- First of five panels that floor a jig table for fence timber.
- Datum: x = 0 on the table's centre line, y = 0 on the frame's inner near edge.
- Opening: 2340 wide; this panel's share ends at y = 1142, where the next begins.
- Cross members, 60 wide, centred on y = 110, 571 and 1142; the last is shared. The frame's rim stands 20 above them, and the panel may not rise past it.
- M6 rivet nuts in the cross members take the panel's screws at x = 0 and ±1150, y = 125, 556 and 1127.
- M6 jig bolts pass through at x = ±330, ±1050 (y = 55); ±195, ±1110 (y = 245 and 875); ±253, ±1057 (y = 337.5); ±520, ±760 (y = 202.5 and 1012.5).
- Load: 50 kg of timber, spread out, and four pushes of 483 N at once, at least 500 apart; it may give 2 mm.
- Boards slide over it all day.
- Three a year.

Plywood is stiff enough here, is kind to timber and can be replaced when worn. At 18 mm it stays 2 mm below the frame's rim, which shields its edges. The widest clear span is 511 mm. One push of 483 N at its middle, on a 500 mm strip, bends it about 0.9 mm with a modulus of 6000 N/mm²; the spread timber adds less than 0.1 mm.

The panel is drawn 2337 x 1139 mm, 3 mm under its opening each way. 1 mm would be too little: plywood grows about 0.015% for each percent of moisture, so 5% more makes it 1.8 mm wider, and a welded frame of this size can be some millimetres out. So the welded frame and its rivet nuts are measured before the panel is cut, and the outline is kept 3 mm under the true opening each way. The nine screw holes go where the nuts are found, since a 6.6 mm hole gives an M6 screw only 0.3 mm each way; the jig's holes stay where they are. The model below has the outline for the nominal opening and the screw holes at the nuts' nominal places. Nine M6 screws hold it, three to each cross member. They are countersunk, since boards would catch on heads. At the shared member they sit 15 mm to this side of its centre, which leaves the other half to the next panel.

The 24 jig bolts get plain 6.6 mm holes. A router cuts all 33 holes and the outline in one clamping, so the jig's pattern depends on the machine and not on marking out.

The part in CadQuery (millimetres):

```python
"""Deck panel A.

The solid's origin is the middle of its top face, 571 from the frame's inner near edge.
PANEL_YS, CROSS_YS and END_BAR_YS count from the frame's outer near edge, 50 before the inner one.
"""

import cadquery as cq

DECK_T = 18
TABLE_W, TABLE_L = 2440, 5810
FRAME_W = 50
DECK_W, PANEL_L = TABLE_W - 2 * FRAME_W, (TABLE_L - 2 * FRAME_W) / 5
PANEL_YS = [FRAME_W + PANEL_L * (k + 0.5) for k in range(5)]
PANEL_GAP = 3  # under the opening as measured; damp plywood grows by 1.8
CROSS_YS = [FRAME_W + 110, *[FRAME_W + PANEL_L * k / 2 for k in range(1, 10)], TABLE_L - FRAME_W - 110]
DECK_SCREW_XS, DECK_SCREW_EDGE = (-1150, 0, 1150), 15
END_BAR_YS = (105, 1885, 3685, 5585)
END_BAR_HOLES = (-1050, -330, 330, 1050)
NEAR_Y = (END_BAR_YS[0] + END_BAR_YS[1]) / 2
NEAR_BAR_XS, SIDE_BAR_HOLES = (-1110, -195, 195, 1110), (-700, -70, 700)
TIMBER_PLAY = 4  # sawn boards run up to 3 over size (EN 336)
PICKET_L = 840
PICKET_PITCH = 135
PICKETS = 13
PICKET_FOOT = 1075
PICKET_YS = [NEAR_Y + PICKET_PITCH * (k - (PICKETS - 1) / 2) for k in range(PICKETS)]
GAP_YS = [y + PICKET_PITCH / 2 - NEAR_Y for y in PICKET_YS[:-1]]
COMB_HOLE_X = 20
COMB_HOLE_YS = (GAP_YS[1], GAP_YS[-2])
FOOT_COMB_X, TIP_COMB_X = PICKET_FOOT + TIMBER_PLAY / 2, PICKET_FOOT - PICKET_L - TIMBER_PLAY / 2
LOCATOR_X = 640
LOCATOR_YS = (GAP_YS[0], GAP_YS[6])
LOCATOR_HOLES = (-120, 120)
CLEAR = {4: 4.5, 5: 5.5, 6: 6.6, 8: 9, 10: 11, 12: 13.5, 16: 18}
SINK = {5: 11.2, 6: 13.4}  # ISO 10642


def jig_bolts():
    """Where bars, combs and locators are bolted through the deck."""
    bars = [(x, y) for y in END_BAR_YS for x in END_BAR_HOLES]
    bars += [(x, NEAR_Y + dy) for x in NEAR_BAR_XS for dy in SIDE_BAR_HOLES]
    combs = [(s * x, NEAR_Y + y) for s in (-1, 1) for x in (FOOT_COMB_X - COMB_HOLE_X, TIP_COMB_X + COMB_HOLE_X) for y in COMB_HOLE_YS]
    locators = [(s * LOCATOR_X + x, NEAR_Y + y) for s in (-1, 1) for x in LOCATOR_HOLES for y in LOCATOR_YS]
    return bars + combs + locators


def deck_screw_ys(k):
    return CROSS_YS[2 * k] + DECK_SCREW_EDGE, CROSS_YS[2 * k + 1] - DECK_SCREW_EDGE, CROSS_YS[2 * k + 2] - DECK_SCREW_EDGE


k = 0

middle = PANEL_YS[k]
screws = [(x, y - middle) for y in deck_screw_ys(k) for x in DECK_SCREW_XS]  # nominal; cut where the nuts are found
bolts = [(x, y - middle) for x, y in jig_bolts() if abs(y - middle) < PANEL_L / 2]

panel = (
    cq.Workplane("XY")
    .rect(DECK_W - PANEL_GAP, PANEL_L - PANEL_GAP)
    .extrude(-DECK_T)
    .faces(">Z")
    .workplane(origin=(0, 0, 0))
    .pushPoints(screws)
    .cskHole(CLEAR[6], SINK[6], 90)
    .faces(">Z")
    .workplane(origin=(0, 0, 0))
    .pushPoints(bolts)
    .hole(CLEAR[6])
)

result = panel
```
